Four teach buttons sit on the side of a robot's round tool sleeve, and this panel gives them a flat face to seal on. Welders press them with gloves on and their sleeves brush past.

The sleeve is Ø94, with a flat 41 mm from its axis. Along the tool, counted from the wrist's bend axis, the flat runs from 123 to 168 mm; it is 46 mm wide. Each button has a 14 mm head and an M12 thread 12 mm long, which goes through the panel and needs 8 mm of the sleeve. They stand at 140 and 156 mm, 10 mm either side of the middle. M2 threads in the flat, 3.8 mm deep, are at 128 and 163 mm, 18 mm either side.

Water jets, spatter. Yearly need: 400.

The buttons' 12 mm threads need 8 mm of the sleeve, which leaves 4 mm for the panel. Flat bar of 6061 gives that directly; I mill it in two set-ups and anodise it.

It is 44 mm wide and 44.6 mm long, with 0.2 mm of play at each end of the flat. A plain 4 mm plate would stand 3.1 mm out of the sleeve's circle at its long edges and catch clothing. A 30° bevel, 4.5 mm wide, brings that down to 1.3 mm.

The button holes are 12.3 mm, so the threads in the sleeve alone place the buttons. These seal only on the panel's top, so liquid gasket goes under the panel, all along its edge and round each hole; without it, water would creep in from the sides and down the buttons' threads. In each corner an M2 × 5 button-head screw sits in a 4.5 mm pocket. The pocket is 2 mm deep; 2 mm stay under it, and 3 mm of thread reach into the sleeve.

The screws' domed heads are 3.5 mm wide and at most 1.3 mm high, and lie level with the bevel, to within 0.1 mm. A cap screw's head, 3.8 mm wide and 2 mm high, would stand up to 1.4 mm out of the bevel and 2.2 mm out of the sleeve's circle, enough to catch a cuff. The model below has only the pockets, and no screws.

The model, in FreeCAD:

```python
"""Button panel."""

import math

import FreeCAD as App
import Part
from FreeCAD import Vector

CLEAR = {2: 2.4, 3: 3.4, 4: 4.5, 5: 5.5, 6: 6.6, 8: 9}
PANEL_START = 123
PANEL_END = 168
PANEL_WIDTH = 44
PANEL_THICK = 4
PANEL_PLAY = 0.2
PANEL_BEVEL, PANEL_SLOPE, PANEL_CLEAR = 4.5, 30, 0.15
PANEL_SCREWS = (35, 36)
PANEL_POCKET = 4.5  # for an M2 button-head screw; a cap head would stand out of the bevel
PANEL_GRIP = 2
BUTTON_X, BUTTON_Y, BUTTON_THREAD = (140, 156), 10, 12


def pair(x, pitch):
    return [(x, side * pitch / 2) for side in (1, -1)]


def buttons():
    return [(x, side * BUTTON_Y) for x in BUTTON_X for side in (1, -1)]


BUTTON_HOLES = {BUTTON_THREAD: buttons()}


def panel_screws():
    return [point for side in (1, -1) for point in pair((PANEL_START + PANEL_END + side * PANEL_SCREWS[0]) / 2, PANEL_SCREWS[1])]


def panel_with(holes):
    """On the sleeve's flat, which is z = 0, with x along the tool from the wrist's bend axis."""
    half, low = PANEL_WIDTH / 2, PANEL_THICK - PANEL_BEVEL * math.tan(math.radians(PANEL_SLOPE))
    outline = [(-half, 0), (half, 0), (half, low), (half - PANEL_BEVEL, PANEL_THICK), (PANEL_BEVEL - half, PANEL_THICK), (-half, low)]
    profile = Part.makePolygon([Vector(PANEL_START + PANEL_PLAY, y, z) for y, z in outline + outline[:1]])
    panel = Part.Face(profile).extrude(Vector(PANEL_END - PANEL_START - 2 * PANEL_PLAY, 0, 0))
    for m, points in holes.items():
        for x, y in points:
            panel = panel.cut(Part.makeCylinder(m / 2 + PANEL_CLEAR, PANEL_THICK, Vector(x, y, 0)))
    for x, y in panel_screws():
        panel = panel.cut(Part.makeCylinder(CLEAR[2] / 2, PANEL_THICK, Vector(x, y, 0)))
        panel = panel.cut(Part.makeCylinder(PANEL_POCKET / 2, PANEL_THICK - PANEL_GRIP, Vector(x, y, PANEL_GRIP)))
    return panel


def make_button_panel():
    return panel_with(BUTTON_HOLES)


result = make_button_panel()
Part.show(result)
```
